An underwater lamp needs a part that gathers the light of its LEDs into a forward beam.
- The LEDs: six, evenly spaced on a circle of 13 mm radius, on a flat round board 44 mm across. Keep a 7 mm circle around each one clear.
- Fixing: two M2.5 screws at 18 mm radius, opposite each other and midway between LEDs. They also clamp the board. Insulating washers hold the part 0.5 mm off the board.
- Beam: about 60° from each LED.
- Room: a clear dome with an inside diameter of almost 48 mm near the board; stay within 10 mm of the board.
- The space is dry but warm, with about 25 W in the lamp.
- 500 pieces a year.

Six small cups in one disc do the job. The disc is turned from 6061, the cups are cut into its face, and the whole is polished. Bare polished aluminium reflects well, stands the heat and needs no coating.

Each cup opens from 7.5 mm at the LED to 12.1 mm at the front over a depth of 4 mm. Its wall leans 30° from the axis and turns the light that strikes it to within 30° of the axis, into the 60° beam. Not all the light strikes it: the rim stands 6.05 mm out from the LED's centre and 4.5 mm above the board, so direct light leaves up to 53° from the axis. The cups brighten the middle 60° but don't confine the light to it: about 40% of the light of an LED without a lens of its own falls in a weaker fringe, 107° across. The width is close to the limit: neighbouring LEDs stand 13 mm apart, so only 0.9 mm of metal remains between two cups at the front.

The disc is 43 mm across, over 2 mm clear of the dome all round. Two 2.7 mm holes take the screws in the gaps between cups. There is a 12 mm hole in the middle.

The model, in CadQuery:

```python
"""Reflector. z = 0 is its back, 0.5 mm in front of the board; the light leaves towards +z."""

import cadquery as cq

LED_R = 13
LED_COUNT = 6
LAMP_SCREW_R = 18
REFLECTOR_D, REFLECTOR_BORE, REFLECTOR_T, REFLECTOR_CUP = 43, 12, 4, (7.5, 12.1)

cups = (
    cq.Workplane("XY")
    .polarArray(LED_R, 0, 360, LED_COUNT)
    .eachpoint(cq.Solid.makeCone(REFLECTOR_CUP[0] / 2, REFLECTOR_CUP[1] / 2, REFLECTOR_T))
)

reflector = (
    cq.Workplane("XY")
    .circle(REFLECTOR_D / 2)
    .circle(REFLECTOR_BORE / 2)
    .polarArray(LAMP_SCREW_R, 90, 360, 2)
    .circle(2.7 / 2)
    .extrude(REFLECTOR_T)
    .cut(cups)
)

result = reflector
```
